- Carries the undriven side of a desk toy. It must turn freely on an axle that is itself turning, and skid easily when the toy pivots away from a wall.
- Datum: end face of the motor's bearing boss; distances outward along the axle, in mm.
- Axle: smooth 1.5 mm steel, 7.5 above the desk, ending at 6.2.
- A fixed cheek at 6.6 stops the wheel from leaving the axle.
- The floor slot, 3.8 below the axle, is open from 1.8 to 6.2, so the tread has to run there.
- Room round the tread, from the axle's centre line: the slot's ends are 7.3 ahead and behind, the winding shaft passes 8.1 away, and a rib in the shell, 8.2 above, stops the wheel before a hard press bends the axle for good.
- A hand may press on the toy with 50 N; 850 mm falls.
- Dry, indoors. 50,000 a year.

Since this wheel should skid, it has no tyre: the tread is bare acetal, 15 mm across to suit the axle's height, with edges rounded to 0.8 mm. Acetal also runs dry on steel, so the bore needs no bush.

The tread is 3 mm wide and centred in the slot, with 0.7 mm each side. A hub of 3.6 mm reaches inward to the motor's boss, and a short boss, 0.9 mm high, faces the cheek. Together they make the wheel 6.1 mm long in a space of 6.6, so it places itself without washers or clips.

The bore is 1.7 mm, with 0.2 mm of play. The axle bears on about 5.3 mm of its length, between the lead-ins of bore and axle, and that lets the rim wobble by about 0.28 mm. With the 0.3 mm that the wheel can slide toward the motor, this takes up about 0.6 of the 0.7 mm beside the tread, so it clears the slot, but only just. The inner side is hollow, with a rim of 1.4 mm and a web of 1.2 mm, to keep the walls even.

The model, in build123d:

```python
"""Idle wheel. It has no tyre, so that it skids; the hub points to -z, toward the motor.

z = 0 is the middle of the tread, 4 mm out from the end face of the motor's boss. IDLE_X and IDLE_HUB_FROM count from the middle of the toy.
"""

import math
from build123d import *

DRAFT = 0.6
FIT = 0.1
FOOT_R = 0.4
SLOT_DRAFT = 3
CASE_WALL, GEAR_ROOM, SPRING_ROOM, PARTITION_T = 1.1, 13.2, 6.4, 1.2
GEAR_FACE, SPRING_FLOOR = GEAR_ROOM + CASE_WALL, -PARTITION_T - SPRING_ROOM
SPRING_FACE = SPRING_FLOOR - CASE_WALL
MOTOR_HALF = (GEAR_FACE - SPRING_FACE) / 2
BEARING_H = 1.5
LEAD = 0.3
TYRE_D = 15
AXLE_D = 1.5
IDLE_X = 17
WEB_T = 1.2
HUB_D = 3.6
IDLE_HUB_FROM = MOTOR_HALF + BEARING_H + 3 * FIT
IDLE_W = 3
IDLE_RIM_T = 1.4
IDLE_BOSS_H = 0.9
IDLE_PLAY = 0.2
STEER_EDGE_R = 0.8


def half_section(*points):
    """Half the section of a round piece, as (radius, z), to revolve about Z."""
    with BuildSketch(Plane.XZ) as section:
        with BuildLine():
            Polyline(*points, close=True)
        make_face()
    return section.sketch


def feet(part, z):
    """The edges where walls, ribs and bosses rise from the flat face at that height."""
    flat = part.faces().filter_by(Plane.XY).filter_by_position(Axis.Z, z - FIT / 10, z + FIT / 10)[0]
    rim, way = set(flat.edges()), flat.normal_at().Z
    rising = [face for face in part.faces() if face.geom_type != GeomType.TORUS and (face.center().Z - z) * way > FIT]
    return [edge for face in rising for edge in face.edges() if edge in rim]


def bore_section(d, mouth, depth):
    """A bore with a lead-in at its mouth; a negative depth runs toward -z."""
    return half_section((0, mouth), (d / 2 + LEAD / 2, mouth), (d / 2, mouth + math.copysign(LEAD, depth)), (d / 2, mouth + depth), (0, mouth + depth))


web, hub_end = IDLE_W / 2 - WEB_T, IDLE_HUB_FROM - IDLE_X
with BuildPart() as wheel:
    Cylinder(TYRE_D / 2, IDLE_W)
    fillet(edges().filter_by(GeomType.CIRCLE), STEER_EDGE_R)
    with BuildSketch(Plane.XY.offset(-IDLE_W / 2)):
        Circle(TYRE_D / 2 - IDLE_RIM_T)
    extrude(amount=IDLE_W - WEB_T, taper=SLOT_DRAFT, mode=Mode.SUBTRACT)
    with BuildSketch(Plane.XY.offset(hub_end)):
        Circle(HUB_D / 2)
    extrude(amount=web - hub_end, taper=-DRAFT)
    fillet(feet(wheel.part, web), FOOT_R)
    with BuildSketch(Plane.XY.offset(IDLE_W / 2)):  # the boss that runs against the plate's cheek
        Circle(HUB_D / 2)
    extrude(amount=IDLE_BOSS_H, taper=SLOT_DRAFT)
    revolve(bore_section(AXLE_D + IDLE_PLAY, hub_end, IDLE_X), Axis.Z, mode=Mode.SUBTRACT)

result = wheel.part
```
